- Carries the ring-shaped drive board of a robot joint behind the brake, and leads its heat forward into the motor's housing.
- Datum: the rear cover's flange face, Ø72.5, with a spigot Ø62.57 × 1. Distances run rearwards; angles run anticlockwise, seen from the front.
- Four M2 threads on a 68.5 mm circle, at 36°, 144°, 216° and 324°, start 3 mm ahead of the datum, behind clearance holes in the cover.
- Inside: brake and plate, Ø60, to 12 mm; three screw heads on them, 1.4 high, out to Ø57.8; a turning magnet ring, Ø33, from 14.5 to 17.4.
- Board: Ø58, face at 19, on a heat-conducting foil 0.5 thick; five M2.5 screws on a 51 mm circle, evenly spaced from 18°.
- Motor leads, 6.5 wide together, pass at 270°, 24.5 mm from the axis; a brake lead with its 6 × 4 plug passes at 54°, at 23.5 mm.
- Must pass a Ø73 bore. 3,000 a year.

A cup shape does both jobs: its floor carries the board, and its wall takes the heat past the brake. I turn it from 6061 tube, because aluminium conducts well. The wall is 4.95 mm thick, about 1,000 mm² in section, so over some 16 mm it adds only about 0.1 K for each watt.

The floor's face lies at 18.5 mm, which leaves the foil its 0.5. It is 4.8 mm thick, so the M2.5 threads go right through. A Ø37 bore clears the magnet ring by 2 mm, and a shallow Ø58.2 recess takes the brake's screw heads.

Long M2 screws run through the wall into the motor's housing. Their heads sit 2.5 mm deep in scallops, below the board's level. The motor leads lie in a 9 mm slot open to the side; the brake's plug passes a 7.5 mm hole. The rear edge is bevelled 3.2 mm, outside the board's rim.

CAD program (build123d, mm):

```python
"""Drive mount 64. It leads the drive board's heat past the brake into the motor housing.
z runs forwards, from the front of the rear cover's own spigot into the motor: the datum, the cover's flange face, lies at z = -4."""

from math import cos, hypot, radians, sin, tan
from types import SimpleNamespace
from build123d import *

class Sizes(SimpleNamespace):
    """A set of named sizes."""
    __hash__ = object.__hash__


RATIO = 100
LARGE_D = 88


def polar(radius, angle, z=0):
    return Vector(radius * cos(radians(angle)), radius * sin(radians(angle)), z)


PITCH = {2: 0.4, 2.5: 0.45, 3: 0.5, 4: 0.7, 5: 0.8, 6: 1}
CLEAR = {2: 2.2, 2.5: 2.7, 3: 3.4, 4: 4.5, 5: 5.5, 6: 6.6}
FLIP = Rot(180, 0, 0)
HUB_FACE = 1
BALL_W = 4
SEAL = Sizes(w=4, web=1.1, shoulder=1, under=0.1, cone=(0.4, 1.1))  # under: its track is so much smaller, to pass through the front bearing unmarked
PRELOAD = Sizes(t=0.3, w=1.5, free=2.5, fitted=1.5, drawn=1.7, newtons=19)  # the wave spring behind the motor's floating bearing
SHAFT_RING = Sizes(t=0.5, w=1.4, groove=0.55, depth=0.4, land=1.6)  # the retaining ring behind its locating bearing
GEAR_EFFICIENCY, TORQUE_PER_AMP = 0.8, 0.065  # the motors reach 3000 rpm on 24 V
WINDING_H = 4
SPLINE_CORD = 1
SQUEEZE = 0.8
GEAR_LIP = 2.5
CUP_RECESS = 4
TUBE_COLLAR = 1.5
REAR_SPIGOT, REAR_T, BRAKE_T, SHIELD_T, BOARD_GAP, BOARD_T = 1, 5, 10, 1, 7, 1.6
MOUNT = Sizes(inset=0.7, corner=3.2, bore=37, heads=1.7, foil=0.5, screw=25, engaged=6, scallop=5, lead_hole=7.5)  # the cup that carries the drive and cools it
OUTPUT_RING = Sizes(d=21, t=2.2, gap=1.6, sensor_r=9.5)
BOARD_D = 58
BOARD_PCD = 51
BOARD_POSTS = (18, 90, 162, 234, 306)
REAR_POSTS = (36, 144, 216, 324)
MOTOR_LEAD, BRAKE_LEAD, NOTCH_R = Sizes(at=270, r=24.5, notch=9, corner=3), Sizes(at=54, r=23.5, notch=4, corner=1.5, d=1.6), 21
LINER = Sizes(wall=0.5, flange=2, proud=0.5)  # the PTFE sleeve in each cable tube, which stands out of its rear mouth


def module(**given):
    m = Sizes(**given)
    m.flange_d, m.flange_pcd, m.spigot_d = m.ring_d - 3, m.ring_d - 9, m.hub_d + 8
    m.dowel_at, m.radial_z = 180 / m.flange_n, -max(m.spigot_l / 2, 4.8)
    m.roller_front = -m.spigot_l - 1
    m.roller_rear = m.roller_front - m.roller_w
    m.inner_front, m.case_front = m.roller_front + CUP_RECESS, m.roller_front - 4
    m.cup_bottom = m.inner_front - m.inner_w
    m.hub_bore, m.pin_z = m.boss_bore + 2, (HUB_FACE - m.spigot_l) / 2
    m.bush_l = HUB_FACE - m.inner_front - TUBE_COLLAR - LINER.wall
    m.spline_rear = m.cup_bottom - m.cup_l
    m.spline_front = m.spline_rear + m.spline_w
    m.case_rear = m.spline_front - GEAR_LIP
    m.motor_front = m.case_rear - SPLINE_CORD * SQUEEZE
    m.motor_d, m.rear_pcd = m.stator_d + 8.5, m.stator_d + 4.5
    m.mount_bore = m.stator_d - 2 * MOUNT.inset
    m.stack_front = m.wall_rear - 1 - WINDING_H
    m.stack_rear = m.stack_front - m.stack
    m.cam_rear, m.ball_rear = m.spline_rear + 0.3, m.stack_front + 1 + PRELOAD.fitted
    m.ball_front = m.ball_rear + BALL_W
    m.seal_rear = m.ball_front + SEAL.web
    m.rear_front = m.stack_rear - WINDING_H - 1
    m.brake_front = m.rear_front - REAR_T
    m.brake_flats, m.shield_rear = m.brake_front - SHAFT_RING.land - 0.2, m.brake_front - BRAKE_T - SHIELD_T
    m.shaft_rear, m.board_front = m.shield_rear - 2.5, m.shield_rear - BOARD_GAP
    m.magnet_face, m.board_rear = m.board_front + OUTPUT_RING.gap, m.board_front - BOARD_T
    m.notch_r = m.lead_r - 2.5
    m.rated, m.peak = round(min(m.motor_torque * RATIO * GEAR_EFFICIENCY, m.gear_torque[0])), m.gear_torque[1]
    m.amps = round(m.motor_torque / TORQUE_PER_AMP, 1)
    return m


FRAME_60 = dict(frame=60, rotor_bore=33, stator_rim=1.8, end_d=25, tail_d=25, seal=(28, 35), ball=(30, 37), ball_name="6706", tube_d=15, tube_bore=12,
                tube_ball=(15, 21), tube_ball_name="6702", brake_d=60, brake_pcd=53, lead_r=24.5, brake_torque=1.1, brake_grams=170, ring_grams=14, waves=4, lead_d=2.1)  # leads of 1.5 mm2
LARGE = module(size=20, ring_d=LARGE_D, body_d=73, flange_front=-17, seat=-36, flange_n=12, flange_screw=25, hub_d=62, spigot_l=12, screw=4, screw_l=10, hub_pcd=40, hub_screw=(5, 16), hub_sink=0,
               roller_d=70, roller_w=12, inner_d=50, inner_w=11.8, tie_screw=35, tie_sink=6.5, spline_d=70, spline_w=7.5, spline_pcd=62, spline_n=16, teeth_d=50.8, cup_l=29, cup_room=53.5,
               boss_d=32, boss_bore=16, boss_t=3, boss_pcd=24, boss_n=8, boss_screw=(5, 12), wall_rear=-57, stator_d=64, gap_d=47, stack=16, coil_r=27, gear_torque=(64, 107), motor_torque=0.8,
               gear_grams=(130, 36, 75), motor_grams=(117, 71, 108), roller_grams=(138, 140), roller_kn=9, **FRAME_60)


def on_circle(pcd, angles, z=0, down=False):
    """Places on a bolt circle; a hole or screw there points to -z, or to +z from a face that looks down."""
    return [Pos(polar(pcd / 2, a, z)) * (FLIP if down else Location()) for a in angles]


def holes(places, d, depth, tap=0, ream=False, sink=0, flat=False, pitch=0):
    """A set of like holes. tap: the depth of thread; sink: a countersink's diameter; flat: a flat bottom."""
    return Sizes(places=list(places), d=d, depth=depth, tap=tap, ream=ream, sink=sink, flat=flat, pitch=pitch or PITCH.get(d))


def tapped(places, d, depth, pitch=0):
    return holes(places, d, depth + 3 * (pitch or PITCH[d]), tap=depth, pitch=pitch)


def hole_bodies(sets):
    """What the drills, taps and countersinks take away."""
    bodies = []
    for h in sets:
        r, over = h.d / 2, 0.3 if h.sink else 0
        core = r - h.pitch / 2 if h.tap else r
        mouth = [(h.sink / 2 + over, over), (r, r - h.sink / 2)] if h.sink else [(r, 0)]
        thread = [(r, -h.tap), (core, -h.tap)] if h.tap else []
        tool = turned([(0, over), *mouth, *thread, (core, -h.depth), (0, -h.depth - (0 if h.flat else core * tan(radians(31))))])
        bodies += [place * tool for place in h.places]
    return bodies


def chamfered(profile):
    """Corners given as (radius, z, chamfer) become two points."""
    points = []
    for before, corner, after in zip(profile[-1:] + profile, profile, profile[1:] + profile[:1]):
        if len(corner) == 2:
            points.append(corner)
        for other in (before, after) if len(corner) == 3 else ():
            share = corner[2] / hypot(other[0] - corner[0], other[1] - corner[1])
            points.append((corner[0] + (other[0] - corner[0]) * share, corner[1] + (other[1] - corner[1]) * share))
    return [p for p, q in zip(points, points[1:] + points[:1]) if hypot(p[0] - q[0], p[1] - q[1]) > 1e-6]


def turned(profile):
    """A half section of (radius, z) points, revolved about z."""
    with BuildPart(mode=Mode.PRIVATE) as body:
        with BuildSketch(Plane.XZ):
            with BuildLine():
                Polyline(*chamfered(profile), close=True)
            make_face()
        revolve(axis=Axis.Z)
    return body.part


def lead_notch(lead, radius=NOTCH_R, hand=1):
    """Open to the rim, so that a lead is laid in from the side, with its plug on."""
    return Rot(0, 0, hand * lead.at) * Pos(radius + 15, 0) * RectangleRounded(30, lead.notch, lead.corner, mode=Mode.PRIVATE)


MOUNT_FLOOR = -REAR_T - BRAKE_T - SHIELD_T - MOUNT.heads
MOUNT_FACE = -REAR_T - BRAKE_T - SHIELD_T - BOARD_GAP + MOUNT.foil
MOUNT_SCREW_Z = MOUNT.engaged - REAR_SPIGOT - MOUNT.screw


def drive_mount_profile(m):
    r, room, heads, rim, shield = m.motor_d / 2, m.mount_bore / 2, m.brake_pcd / 2 + 2.6, REAR_SPIGOT - REAR_T, MOUNT_FLOOR + MOUNT.heads - 0.3
    return [(room, rim, 0.3), (r, rim, 0.3), (r, MOUNT_FACE, min(r - BOARD_D / 2, MOUNT.corner)), (MOUNT.bore / 2, MOUNT_FACE, 0.3), (MOUNT.bore / 2, MOUNT_FLOOR), (heads, MOUNT_FLOOR),
            (heads, shield), (room, shield)]


def drive_mount_holes(m):
    floor = MOUNT_FLOOR - MOUNT_FACE
    return [tapped(on_circle(BOARD_PCD, BOARD_POSTS, MOUNT_FACE, down=True), 2.5, floor + (m.brake_pcd > BOARD_PCD)),  # 1 deeper than the floor, so the threads go right through
            holes(on_circle(2 * BRAKE_LEAD.r, [BRAKE_LEAD.at], MOUNT_FACE, down=True), MOUNT.lead_hole, floor + 2, flat=True),
            holes(on_circle(m.rear_pcd, REAR_POSTS, MOUNT_SCREW_Z, down=True), CLEAR[2], REAR_SPIGOT - REAR_T - MOUNT_SCREW_Z + 0.2)]


m = LARGE

notch = lead_notch(MOTOR_LEAD)
with BuildPart() as mount:
    add(turned(drive_mount_profile(m)))
    extrude(notch, MOUNT_FACE, mode=Mode.SUBTRACT)
    with BuildSketch(Plane.XY.offset(MOUNT_FACE)), Locations(*[Rot(0, 0, a) * Pos(m.rear_pcd / 2 + 5, 0) for a in REAR_POSTS]):  # room for the screws' heads
        SlotCenterToCenter(10, MOUNT.scallop)
    extrude(amount=MOUNT_SCREW_Z - MOUNT_FACE, mode=Mode.SUBTRACT)
    add(hole_bodies(drive_mount_holes(m)), mode=Mode.SUBTRACT)

result = mount.part
```
